- A slide stainer dries its slides with a small radial blower, 50 × 15 mm and 30 g. This part holds it with its outlet at an air opening in an upright panel.
- Datum in mm: x rearward from the panel's rear face, y left from the machine's middle, z up from the bench.
- Panel: 3.4 mm holes at y 163, z 112 and 152, with M3 screws from the front. The air opening runs from y 137 to 149 and z 104.5 to 113.5.
- Blower: between y 136 and 151, fixing holes at (x 14, z 77) and (x 56, z 114), screws put in from the right. Its intake, 32 across at x 35, z 95.5, faces left and must stay open.
- Room: pump deck above at z 158; circuit board up to y 130; a sensor flange 18 across on the panel at y 186, z 140; a wall at x 98.
- Load: 0.03 kg × 9.81 = 0.3 N, in dry air at 15 to 30 °C.
- 1,000 are needed yearly.

Weight hardly matters at 0.3 N; the task is to reach the blower's two holes from the panel. A single bend does it, in 2 mm 5052 aluminium, laser cut.

The foot lies flat on the panel from y 156, 5 mm beside the blower, so its two pressed-in nuts have room. The web must then stand beyond the foot, at y 174 to 176. Posts in its two 4.2 mm holes bridge the 23 mm to the blower. That gap also feeds the intake, which faces the web: round its rim it opens π × 32 × 23 = 2,300 mm², against the intake's own 800 mm². The web runs back to x 62, 6 mm behind the farther hole's centre, which leaves 3.9 mm of sheet behind the hole.

The two panel screws are 40 mm apart in height, which keeps the bracket from turning. To reach the upper one, a tongue 14 mm wide continues the foot to z 157, 1 mm under the pump deck. The web itself ends at z 122, 9 mm below the sensor's flange.

The part in build123d (millimetres):

```python
"""Blower bracket. Here x counts from the machine's front, and the panel's rear face is at x 204; y and z are the brief's."""

from math import radians, tan
from build123d import *

DRAFT = 1
T = 2
PANEL_X = 202
DECK = 160
BRACKET_SCREWS, BRACKET_Y = [(163, 152), (163, 112)], 176
CLINCH_HOLE = {3: 4.2, 4: 5.4}
POST_D = {3: 4.2, 4: 7.1}
BLOWER_HOLES = [(218, 77), (260, 114)]
SUB = Mode.SUBTRACT


def at_x(x):
    return Plane.YZ.offset(x)


def at_y(y):
    return Plane.XZ.offset(-y)


def at_z(z):
    return Plane.XY.offset(z)


def lean(height, angle=DRAFT):
    return height * tan(radians(angle))


def rect(u, v, radius=0):
    """A rectangle from u[0] to u[1] and from v[0] to v[1]."""
    with BuildSketch() as s:
        with Locations((sum(u) / 2, sum(v) / 2)):
            Rectangle(abs(u[1] - u[0]), abs(v[1] - v[0]))
        if radius:
            fillet(s.vertices(), radius)
    return s.sketch


def block(x, y, z, mode=Mode.ADD, radius=0, taper=0):
    """Feature: a block that runs from z[0] to z[1] and narrows by taper on its way."""
    extrude(at_z(z[0]) * rect(x, y, radius), z[1] - z[0], taper=taper, mode=mode)


def turned(outline, bore=0):
    with BuildPart() as p:
        with BuildSketch(Plane.XZ):
            Polygon((bore / 2, outline[0][1]), *outline, (bore / 2, outline[-1][1]), align=None)
        revolve(axis=Axis.Z)
    return p.part


def pegs(plane, points, d, height, taper=0, mode=Mode.ADD):
    """Feature: round bosses that stand on the plane and narrow by taper."""
    peg = turned([(d / 2, 0), (d / 2 - lean(abs(height), taper), height)])
    add([plane * Pos(*point) * peg for point in points], mode=mode)


def holes(plane, points, d, depth, taper=0):
    pegs(plane, points, d, depth, taper, SUB)


def folded(plane, path, width, t=T, radius=None):
    """A strip of sheet along the middle line path, bent at an inside radius of one thickness."""
    points, inside = [Vector(point) for point in path], radius or t
    normals = [Vector(0, 0, 1).cross(b - a).normalized() for a, b in zip(points, points[1:])]
    mitres = [(a + b) * t / 2 / (1 + a.dot(b)) for a, b in zip(normals[:1] + normals, normals + normals[-1:])]
    right, left = [[point + mitre * side for point, mitre in zip(points, mitres)] for side in (-1, 1)]
    with BuildPart() as p:
        with BuildSketch(plane) as s:
            Polygon(*right, *left[::-1], align=None)
            for a, b, *bend in zip(normals, normals[1:], left[1:], right[1:]):
                for corner, r in zip(bend if a.cross(b).Z > 0 else bend[::-1], (inside, inside + t)):
                    fillet(s.vertices().sort_by_distance(corner)[0], r)
        extrude(amount=width, dir=plane.z_dir)
    return p.part


foot, web = PANEL_X + 1.5 * T, BRACKET_Y - T / 2
with BuildPart() as p:
    add(folded(at_z(70), [(foot, BRACKET_Y - 20), (foot, web), (266, web)], 52))
    block((PANEL_X + T, PANEL_X + 2 * T), (BRACKET_Y - 20, BRACKET_Y - 6), (70, DECK - 3))
    holes(at_x(PANEL_X + T), BRACKET_SCREWS, CLINCH_HOLE[3], T)
    holes(at_y(BRACKET_Y), BLOWER_HOLES, POST_D[3], T)

result = p.part
```
